A bevel gear in a robot's wrist is pushed along its shaft by its own teeth. A piece between gear and bearing must take that push and fix where the gear sits.

Datum: the point where the two gear axes cross, measured along the shaft.
- Back of the gear's hub: 45 mm; hub 44 mm across.
- Front of the bearing's inner ring: 74 mm; bore 30 mm, ring about 43 mm outside. The outer ring stands still and must not be touched.
- The shaft between them is 30 mm across. Piece, gear and bearing turn together.
- Thrust about 400 N at peak torque, besides the force of pressing the gear home.
- The housing's bore round it is 64 mm.
- Runs in grease. 1,500 a year.

The length follows from the neighbours: 74 - 45 = 29 mm. It sets the gear's distance from the crossing point, and with it the tooth contact, so length and square ends are what matter here.

A plain sleeve is enough. It is cut from drawn C45 tube, bored and faced, which wastes less metal than solid bar. The outside is 38 mm, which bears on the inner ring and keeps clear of the fixed outer one. The bore is 30.2 mm, so the sleeve slides over the shaft and finds its place between the two faces without being gripped. A small chamfer at one end of the bore helps it on.

The end faces measure π/4 x (38² - 30.2²) = 418 mm². A thrust of 400 N is 1 MPa on them, so the sleeve needs no hardening, and its wall of nearly 4 mm stands up to the press when the gear goes on.

The model, in OpenSCAD:

```openscad
// Mitre spacer. z = 0 is the chamfered end of the sleeve, not the point where the gear axes cross.

$fn = 96;

LEAD = 0.6;
RUN = 0.1;
BEARING_BORE = 30;  // 6306
BIG_MITRE_BACK = 45;
NECK_BEARING = 74;

od = 38;
bore = BEARING_BORE + 2 * RUN;
length = NECK_BEARING - BIG_MITRE_BACK;
eps = 0.5;

// A bore up from z = 0 with a lead-in at its mouth.
module lead_in_bore(d, depth) {
    r = d / 2;
    rotate_extrude()
        polygon([
            [0, -eps],
            [r + LEAD + eps, -eps],
            [r, LEAD],
            [r, depth],
            [0, depth]
        ]);
}

difference() {
    cylinder(d = od, h = length);
    lead_in_bore(bore, length + 1);
}
```
